This fixed front panel fills an opening 432 mm wide and 525 mm high in a welded machine cabinet and presents the mains switch and the air inlet. From the opening's lower left corner, a switch recess needs a window at x 307 to 392, z 307 to 443 mm; an air recess needs x 264 to 420, z 22 to 190. Both boxes are welded on behind. A removable hatch covers x 37 to 212, z 38 to 260, with M3 screws at x 47 and 202, z 78 and 220. The frame offers M4 threads above and below at x 20 and 234, 14 mm behind the face. The frame's height may be off by a few millimetres. 200 a year, in a dry, dusty room.

A flat sheet with three large windows would flap, so I fold a 22 mm flange along all four edges. In 1.5 mm DC01 that makes a stiff pan, and the upper and lower flanges also take the frame's screws, which keeps these off the face.

The pan is 428 mm wide, 2 mm clear on each side. It stands on the lower frame member and is 522 high, so 3 mm stays open at the top. Shims there take up the weld error instead of the screws bending the panel.

The two recess windows have the size given. The hatch opening is 135 x 182 mm, 20 mm inside the hatch's outline all round, which leaves a land for four clinch nuts; 1.5 mm sheet is too thin to tap for M3.

Laser, press brake and powder coat make it without any tool of its own.

The model, in FreeCAD:

```python
"""Service panel. The opening's lower left corner lies at x = 478, z = 145, and the panel's face at y = 0, with the cabinet behind it; the screws are listed with the face at y = CAB_FRONT, and FACE brings them to the panel."""

import FreeCAD as App
import Part
from FreeCAD import Vector

RIGHT = Vector(1, 0, 0)
BACK = Vector(0, 1, 0)
FRONT = Vector(0, -1, 0)
UP = Vector(0, 0, 1)
DOWN = Vector(0, 0, -1)
CLEARANCE = {2.5: 2.9, 3: 3.4, 4: 4.5, 5: 5.5, 6: 6.6, 8: 9, 10: 11}  # ISO 273 medium
CLINCH = {3: (4.2, 6.3, 1.5), 4: (5.4, 7.9, 2)}  # self-clinching nuts: shank, body, height
THIN = 1.5
SHIM = 3  # left between a rigid part and the welded frame, and made up with shims at its screws
CAB_FRONT = 220
SILL_TOP = 145
LINTEL_Z = 670
SERVICE_XS = (480, 908)
PANEL_FLANGE = 22
HATCH_XS = (515, 690)
HATCH_ZS = (183, 405)
BREAKER_XS = (785, 870)
BREAKER_ZS = (452, 588)
AIR_XS = (742, 898)
AIR_ZS = (167, 335)


def grid(xs, ys, zs):
    many = lambda v: v if isinstance(v, (list, tuple)) else (v,)
    return [Vector(x, y, z) for x in many(xs) for y in many(ys) for z in many(zs)]


class Screws:
    """Like screws: each bears at one of the seats, passes through grip, and ends in a thread, or in a clinch nut behind a sheet so thick."""

    def __init__(self, d, grip, way, seats, sheet=0):
        self.d, self.grip, self.way, self.seats, self.sheet = d, grip, way, seats, sheet


FACE = Vector(0, CAB_FRONT, 0)
SERVICE_FOOT_SCREWS = Screws(4, THIN, UP, grid((498, 712), CAB_FRONT + 14, SILL_TOP + THIN))
SERVICE_TOP_SCREWS = Screws(4, THIN + SHIM, DOWN, grid((498, 712), CAB_FRONT + 14, LINTEL_Z - SHIM - THIN))
HATCH_SCREWS = Screws(3, THIN, FRONT, grid((HATCH_XS[0] + 10, HATCH_XS[1] - 10), CAB_FRONT - THIN, (HATCH_ZS[0] + 40, HATCH_ZS[1] - 40)), sheet=THIN)


def inset(span, by):
    return (span[0] + by, span[1] - by)


def block(xs, ys, zs):
    return Part.makeBox(xs[1] - xs[0], ys[1] - ys[0], zs[1] - zs[0], Vector(xs[0], ys[0], zs[0]))


def edges_along(shape, axis):
    return [e for e in shape.Edges if abs(e.tangentAt(e.FirstParameter).dot(axis)) > 0.99]


def window(xs, zs, ys, radius=2):
    box = block(xs, ys, zs)
    return box.makeFillet(radius, edges_along(box, BACK))


def bent(xs, ys, zs, axis, radius):
    """A block whose two front edges along axis are rounded."""
    box = block(xs, ys, zs)
    return box.makeFillet(radius, [e for e in edges_along(box, axis) if e.CenterOfMass.y < ys[0] + 0.01])


def pan(xs, zs, y, deep, t):
    """A panel whose face lies at y, with a flange on each edge and an inside radius of one thickness at each bend."""
    outer, inner = (y, y + deep), (y + t, y + deep + 1)
    sides = bent(xs, outer, inset(zs, 2 * t), UP, 2 * t).cut(bent(inset(xs, t), inner, inset(zs, t), UP, t))
    ends = bent(inset(xs, 2 * t), outer, zs, RIGHT, 2 * t).cut(bent(inset(xs, t), inner, inset(zs, t), RIGHT, t))
    return sides.fuse(ends).removeSplitter()


def sink(screws, d, start, end):
    """A bore under each seat, from start to end below it."""
    return [Part.makeCylinder(d / 2, end - start, seat - FACE - screws.way * start, screws.way * -1) for seat in screws.seats]


def clear(*sets):
    """Clearance holes for these screws."""
    return [bore for s in sets for bore in sink(s, CLEARANCE[s.d], 0, s.grip + 0.01)]


def clinch(*sets):
    """Holes for the shanks of these screws' clinch nuts."""
    return [bore for s in sets for bore in sink(s, CLINCH[s.d][0], s.grip - 0.01, s.grip + s.sheet + 0.01)]


panel = pan(SERVICE_XS, (SILL_TOP, LINTEL_Z - SHIM), 0, PANEL_FLANGE, THIN)
for xs, zs in ((BREAKER_XS, BREAKER_ZS), (AIR_XS, AIR_ZS), (inset(HATCH_XS, 20), inset(HATCH_ZS, 20))):
    panel = panel.cut(window(xs, zs, (-1, THIN + 1)))
for bore in clear(SERVICE_FOOT_SCREWS, SERVICE_TOP_SCREWS) + clinch(HATCH_SCREWS):
    panel = panel.cut(bore)

result = panel.removeSplitter()
Part.show(result)
```
